Job: carry the outer edge of a robot stand's deck down to an anchored shoe. There are four per stand, 1,800 a year.

Take the floor and the robot's vertical axis as datums. The deck's underside is 150 mm up, and its outer edge is 366 mm out; your piece ends flush with that edge. The deck is 300 mm long there. The shoe's top is 15 mm up. The shoe's two anchors stand 406 mm out, and their washers begin at 394 mm. Inwards, the next neighbour is a rail at 240 mm. Deck and shoe are both welded on.

When the robot runs into a stop, one leg sees 3 kN of pull or 4 kN of push, and 1 kN across its face at deck height. It should hardly flex, since any sway there shows at the torch. It is painted after welding.

Deck and shoe leave a height of 150 − 15 = 135 mm, and the deck's edge gives 300 mm of length. A flat plate standing on edge fills that and offers long, straight fillet welds top and bottom. Laser-cut S235 needs no further machining; tumbling breaks the edges before the paint goes on.

Thickness is the one free size. The sideways 1 kN bends the foot with 135 Nm. The pull acts on anchors 50 mm outside the plate's middle and adds 3 kN × 50 mm = 150 Nm. With 20 mm the modulus is 300 × 20² / 6 = 20,000 mm³, so the stress is about 14 N/mm².

Half the thickness would still be strong enough, at under 60 N/mm², but it would flex eight times as much. I keep 20 mm for stiffness, and use no ribs or holes.

CAD program (build123d, mm):

```python
"""Leg, drawn lying flat: x runs along the deck's edge, y up from the shoe's top (15 mm above the floor),
and z outwards, from 346 to 366 mm off the robot's axis."""

import math
from build123d import *

DECK_Z, DECK_T, DECK_IN, DECK_OUT = 168, 18, 66, 366
LEG_T = 20
SHOE_T = 15
RAIL_H = DECK_Z - DECK_T
HERE = Pos(0, 0, 0)
X, Y, Z = Vector(1, 0, 0), Vector(0, 1, 0), Vector(0, 0, 1)
AXES = {"x": (Plane.YZ, X), "y": (Plane.XZ, Y), "z": (Plane.XY, Z)}
ADD = Mode.ADD
CUT = Mode.SUBTRACT


def spot(frame, *p):
    return (frame * Pos(Vector(*p))).position


def way(frame, v):
    return spot(frame, v) - frame.position


def rect(u0, u1, v0, v1, r=0):
    return [(u0, v0, r), (u1, v0, r), (u1, v1, r), (u0, v1, r)]


def outline(corners):
    """A sketch through corners (u, v) or (u, v, radius)."""
    points, turns, edges = [Vector(c[0], c[1]) for c in corners], [], []
    for k, (p, c) in enumerate(zip(points, corners)):
        if len(c) < 3 or not c[2]:
            turns.append((p, None, p))
            continue
        a, b = (points[k - 1] - p).normalized(), (points[(k + 1) % len(points)] - p).normalized()
        half = math.acos(a.dot(b)) / 2
        turns.append((p + a * (c[2] / math.tan(half)), p + (a + b).normalized() * (c[2] / math.sin(half) - c[2]), p + b * (c[2] / math.tan(half))))
    for (a, middle, b), (after, _, _) in zip(turns, turns[1:] + turns[:1]):
        if middle is not None:
            edges.append(Edge.make_three_point_arc(a, middle, b))
        if (after - b).length > 1e-6:
            edges.append(Edge.make_line(b, after))
    return Face(Wire(edges))


def sketch(axis, corners, level, at=HERE):
    """The outline square to an axis; its corners are (y, z), (x, z) or (x, y)."""
    plane, along = AXES[axis]
    return outline(corners).moved(at * Pos(along * level) * plane.location)


def prism(axis, corners, a, b, mode=ADD, at=HERE):
    extrude(sketch(axis, corners, a, at), b - a, dir=way(at, AXES[axis][1]), mode=mode)


def barrel(axis, d, a, b, centres=((0, 0),), mode=ADD, at=HERE):
    plane, along = AXES[axis]
    discs = [Face(Wire.make_circle(d / 2)).moved(at * Pos(along * a) * plane.location * Pos(*c)) for c in centres]
    extrude(discs, b - a, dir=way(at, along), mode=mode)


DECK_W = DECK_OUT - DECK_IN
corners = rect(0, DECK_W, 0, RAIL_H - SHOE_T)
t = LEG_T
d = 0
holes = ()

with BuildPart() as flat:
    prism("z", corners, 0, t)
    if holes:
        barrel("z", d, 0, t, holes, CUT)

result = flat.part
```
